On a hand mitre saw, the swinging arm is locked by clamping it to a fixed plate under the table. Please design that plate.

Datum is the arm's pivot axis, with angles from straight ahead. The plate is screwed up against two table seats, 10 mm across, at radius 65 mm and ±72°, with M5 screws. The arm's clamping pad, 18 mm across, runs 1.5 mm below those seats, also at radius 65 mm. An M6 carriage bolt hangs through the plate into the arm. Its head is 16 mm across and rests on the plate; its 6 mm square neck keeps square to the arm.

The bolt pulls 1,300 N, and the joint must resist 11.6 N m about the pivot. The arm must reach 45° each side and be stopped by 47°. Keep between radius 25 and 100 mm. Dry workshop; 20,000 a year.

The plate must fill the 1.5 mm between seats and pad, so it is 1.5 mm steel, DC01, pierced and blanked flat and then zinc plated.

It is an arc 20 mm wide at radius 65 mm, with round ends about the two 5.5 mm screw holes. The slot is 7.5 mm wide, which clears the 6 mm neck along the curve. It runs to 48.8° each way; the neck's half width takes up 2.8°, so the arm stops at 46°.

The webs beside the slot are 6.25 mm, about four thicknesses, which suits piercing and blanking. The bolt head bears on about 85 mm² of them: 1,300 / 85 = 15 MPa. The pad lies right under the head, so the pull squeezes the plate and does not bend it. The slot's corners are rounded by 0.75 mm for the punch.

The model, in OpenSCAD:

```openscad
// Lock plate.

$fn = 96;
ARC_STEPS = 180; // facets along each long arc

LOCK_BAY = [-32, -98];
THRUST_Z = -28;
THRUST_WASHER = [38, 18.2, 1.5];
LAND_Z = THRUST_Z - THRUST_WASHER[2];
SWING = 46;
LOCK_R = -(LOCK_BAY[0] + LOCK_BAY[1]) / 2;
LOCK_PLATE_W = 20;
LOCK_PLATE_T = THRUST_Z - LAND_Z;
LOCK_SLOT_W = 7.5;
LOCK_PLATE_ARC = 72;
LOCK_PLATE_HOLE = 5.5;
NECK = 6;
LOCK_SLOT_ARC = SWING + atan(NECK / 2 / (LOCK_R - NECK / 2));

// The point at radius r, angle from -Y toward +X.
function polar(r, angle) = [r * sin(angle), -r * cos(angle)];

// A band of width w along the lock radius, arc to each side of -Y.
module band(w, arc) {
    polygon(concat(
        [for (i = [0 : ARC_STEPS]) polar(LOCK_R - w / 2, arc * (2 * i / ARC_STEPS - 1))],
        [for (i = [0 : ARC_STEPS]) polar(LOCK_R + w / 2, arc * (1 - 2 * i / ARC_STEPS))]
    ));
}

module seats() {
    for (side = [-1, 1])
        rotate(side * LOCK_PLATE_ARC)
            translate([0, -LOCK_R])
                children();
}

module plate() {
    difference() {
        union() {
            band(LOCK_PLATE_W, LOCK_PLATE_ARC);
            seats() circle(d = LOCK_PLATE_W);
        }
        seats() circle(d = LOCK_PLATE_HOLE);
    }
}

module slot() {
    offset(r = LOCK_PLATE_T / 2)
        offset(delta = -LOCK_PLATE_T / 2)
            band(LOCK_SLOT_W, LOCK_SLOT_ARC);
}

linear_extrude(height = LOCK_PLATE_T)
    difference() {
        plate();
        slot();
    }
```
